Job: hold a 15 inch screen on the swivel of a robot's operator console. Heights are from the lower pair of mounting screws.

- Swivel side: a face 35 mm wide, four M6 screws from the front, ±10 mm from the middle, at heights 0 and 40. They also clamp another bracket behind this part.
- Screen: 2.2 kg, four M4 threads in a 75 mm square centred at height 153. Its top edge is at 286 and its bottom edge at 20.
- The upper M6 heads end up behind the screen, where 22 mm is free.
- Operators push the screen by its top edge to turn it, with up to 50 N, and it must not stay bent.
- Seen from behind, so tidy edges. 300 a year.

A flat plate reaches from the swivel's screws to the screen's, so no fold is needed: 112 × 218 mm, laser cut, tumbled and powder coated. The width puts 16 mm of metal outside the screen's holes.

The push decides the thickness. 50 N at the top edge acts 246 mm above the upper M6 screws, 12.3 N m. The swivel backs only the middle of the plate, so I count on half the width. Less the two 6.6 mm holes that is 42.8 mm, and at 3 mm thick the stress is 12,300 / (42.8 × 3² / 6) = 192 MPa, little more than half the yield of S355. At 2 mm it would be about 430 MPa, and the screen would stay leaning.

The plate bolts on before the screen, because the screen then hides the upper M6 heads. The screen's own screws go in from behind through 4.5 mm holes, in the open part of the plate, so it can be changed without touching the rest.

The part in CadQuery (millimetres):

```python
"""Monitor plate. z is counted from the bench: the lower pair of mounting screws, the brief's height 0, lies at z = 323. The screen is on the -y side."""

import cadquery as cq

CLEAR = {4: 4.5, 6: 6.6}
MONITOR_T = 42
MONITOR_Y = -95
MONITOR_Z = 476
VESA = 75  # VESA 75
POST_HALF = 56
PLATE_T = 3
PLATE_Y, PLATE_Z = MONITOR_Y + MONITOR_T, (310, 528)
HANGER_Y = PLATE_Y + PLATE_T
POST_SCREWS = [(x, z) for x in (-10, 10) for z in (323, 363)]  # the upper two stand behind the monitor

plate = (
    cq.Workplane("XZ", origin=(0, HANGER_Y, sum(PLATE_Z) / 2))
    .rect(2 * POST_HALF, PLATE_Z[1] - PLATE_Z[0])
    .extrude(PLATE_T)
    .edges("|Y")
    .fillet(2)
    .faces("<Y")
    .workplane(origin=(0, PLATE_Y, 0))
    .pushPoints(POST_SCREWS)
    .hole(CLEAR[6])
    .faces("<Y")
    .workplane(origin=(0, PLATE_Y, MONITOR_Z))
    .rect(VESA, VESA, forConstruction=True)
    .vertices()
    .hole(CLEAR[4])
)

result = plate
```
